The chamber of a −86 °C sample freezer is a stainless wrapper of 0.8 mm sheet, bent round the two sides and the back. Your part closes it at the top.

Take the wrapper's front edge as datum. Its outside is 461.6 mm wide and reaches 642.8 mm back, where its two corners have an outside radius of 20.8 mm. Its upper edge is level all round. A plastic mouth frame stands against the front edge, and a lip of that frame, 15 mm long, lies on top of the roof and is sealed to it. No pipe, cable or screw passes through.

Insulating foam is poured above and must not leak into the chamber. A plug supports the chamber from inside during the pour. In use the underside is thawed, mopped and wiped with 70% ethanol. Plan for 2,000 a year.

A flat plate is enough here: nothing hangs from the roof, and the cured foam backs it everywhere behind the frame's lip. I make it of 0.8 mm stainless 304, cut by laser and welded to the wrapper. The same steel at the same thickness heats evenly at the seam. It also shrinks with the wrapper, by about 643 × 16e-6 × 110 = 1.1 mm in depth from room to −86 °C, so cooling doesn't shear the weld.

The plate is 461.6 × 642.8 mm with 20.8 mm rear corners, which is the wrapper's outside outline. It therefore rests on the full 0.8 mm edge, and the seam can be welded from outside, where the foam later covers it.

I fold no flange. A brake can't fold one round the curved corners, and the frame's lip needs a flat face at the front. The underside is plain, with no hole or ledge to hold water.

CAD program (CadQuery, mm):

```python
"""Liner roof. The wrapper's front edge is at y = 55 and its upper edge at z = 0; y points to the back."""

import cadquery as cq

SKIN = 0.8
MOUTH_W = 520
BREAKER_T = 3
RECESS = 52
STEP = 30
LINER_W = MOUTH_W - 2 * STEP
LINER_BACK = 697
LINER_R = 20

x, y = LINER_W / 2 + SKIN, LINER_BACK + SKIN

result = (
    cq.Workplane("XY")
    .polyline([(x, RECESS + BREAKER_T), (x, y), (-x, y), (-x, RECESS + BREAKER_T)])
    .close()
    .extrude(SKIN)
    .edges("|Z and >Y")
    .fillet(LINER_R + SKIN)
)
```
